- Job: holds the rubber buffer that ends the swing of a spring-loaded steering on a small driverless vehicle. There is one at each end of the swing.
- Datum: underside of the 10 mm steel deck, and the vertical steering axis.
- Buffer: 40 mm across, 30 mm long, with an M8 x 10 stud. Its axis lies 24 mm below the deck and 110 mm from the steering axis, square to the radius.
- Room: a steering plate sweeps past 51 mm below the deck.
- Load: if the steering is let go at the far end, about 40 J arrives and is stopped in 13 mm. Allow 6 kN along the buffer's axis (estimate).
- Indoor use, dry.
- 600 a year.

The buffer pushes on a short cantilever that hangs from the deck, so bending at the top edge sets the thickness. 6 kN x 24 mm is 144 N·m. A plate 50 mm wide and 10 mm thick sees 173 MPa there, inside S235's 235; at 8 mm it would be 270, and the tab would start to bend. Ten millimetres also gives the M8 stud thread over its full length.

The tab is 40 mm high, which leaves 11 mm above the sweeping plate, and its 50 mm width backs the buffer on both sides. It is a plain laser-cut rectangle with one tapped hole, welded to the deck along its top edge. The small blank is tumbled to take off the sharp edges, and the thread is masked when the welded chassis is powder-coated.

The model, in FreeCAD:

```python
"""Stop tab, drawn lying flat: x is the distance from the steering axis, y the height above the floor (the deck's underside is at y = 226), z the thickness."""

import FreeCAD as App
import Part
from FreeCAD import Vector

DECK_T = 10
DECK_TOP = 236
DECK_Z = DECK_TOP - DECK_T
STOP_ARM = 110
STOP_Z = 202
STOP_STUD = 8
STOP_T = 10
STOP_TAB_W = 50

y0 = STOP_Z - 16
tab = Part.makeBox(STOP_TAB_W, DECK_Z - y0, STOP_T, Vector(STOP_ARM - STOP_TAB_W / 2, y0, 0))
stud_hole = Part.makeCylinder(STOP_STUD / 2, STOP_T + 2, Vector(STOP_ARM, STOP_Z, -1))

result = tab.cut(stud_hole)
Part.show(result)
```
